Each drive wheel of an indoor cargo robot hangs on an arm that swings about a pin. You are designing that pin. It must push in from one side, stay put in service, and come out again with hand tools when a drive is changed.

Measured from the middle of the joint: two steel lugs, each 10 mm thick with a reamed 16 mm bore, have their inner faces 58.5 mm out on each side. Between them the arm turns on two flanged sintered bronze bushes with 16 mm bores. Each bush reaches from 33 to 58 mm out. The bush flanges take all side load against the lugs.

The arm swings ±3° all day as the wheel follows the floor. The worst load is 2 kN at one end. Beyond the lugs there is 10 mm of room on each side for the pin's ends and whatever holds it. The pin goes in and out on the robot's outer side, where a frame post has a 20 mm notch in line with it, while the suspension spring is slack. Two per robot, 1,000 a year.

Small, endless swings in bronze call for a hard, smooth surface, and the bending load for a tough core. Case-hardened 16MnCr5 gives both: the pin is turned, hardened 0.6 mm deep and centreless ground to 15.97 mm, a sliding fit in the 16 mm bores.

The load passes from the middle of a lug to the middle of a bush, 18 mm away. 2,000 × 18 = 36 N m on a 16 mm section is 90 MPa. The bush sees 2,000/(16 × 25) = 5 MPa.

As the bush flanges take the side load, the pin only has to be kept from wandering. Two grooves, 12 mm in diameter and 1.4 mm wide, take standard E-clips 0.4 mm outside the lugs. They lie outside the loaded length, so they don't weaken it. With no head, the pin can go in either end first.

It is 148.4 mm long and stands 5.7 mm out of each lug. The 1 mm end chamfers lead it through the bushes.

The model, in CadQuery:

```python
"""Pivot pin, along z; the middle of the joint lies at z = -29."""

import cadquery as cq

HEAVY_T = 10
TUBE_Z0 = -84
TUBE_Z1 = 26
PIN_D = 16
BUSH_FLANGE = 3
LUG_PLAY = 0.5
LUG_Z = (TUBE_Z0 - BUSH_FLANGE - LUG_PLAY - HEAVY_T, TUBE_Z1 + BUSH_FLANGE + LUG_PLAY)
CLIP_GROOVE, CLIP_T = 12, 1.3  # DIN 6799 12
CLIP_Z = (LUG_Z[0] - CLIP_T - 0.4, LUG_Z[1] + HEAVY_T + 0.4)

pin = (
    cq.Workplane("XY", origin=(0, 0, CLIP_Z[0] - 4))
    .circle((PIN_D - 0.03) / 2)
    .extrude(CLIP_Z[1] - CLIP_Z[0] + CLIP_T + 8)
    .faces("<Z or >Z")
    .edges()
    .chamfer(1)
)
for z in CLIP_Z:
    groove = (
        cq.Workplane("XY", origin=(0, 0, z - 0.05))
        .circle(PIN_D / 2 + 1)
        .circle(CLIP_GROOVE / 2)
        .extrude(CLIP_T + 0.1)
    )
    pin = pin.cut(groove)

result = pin
```
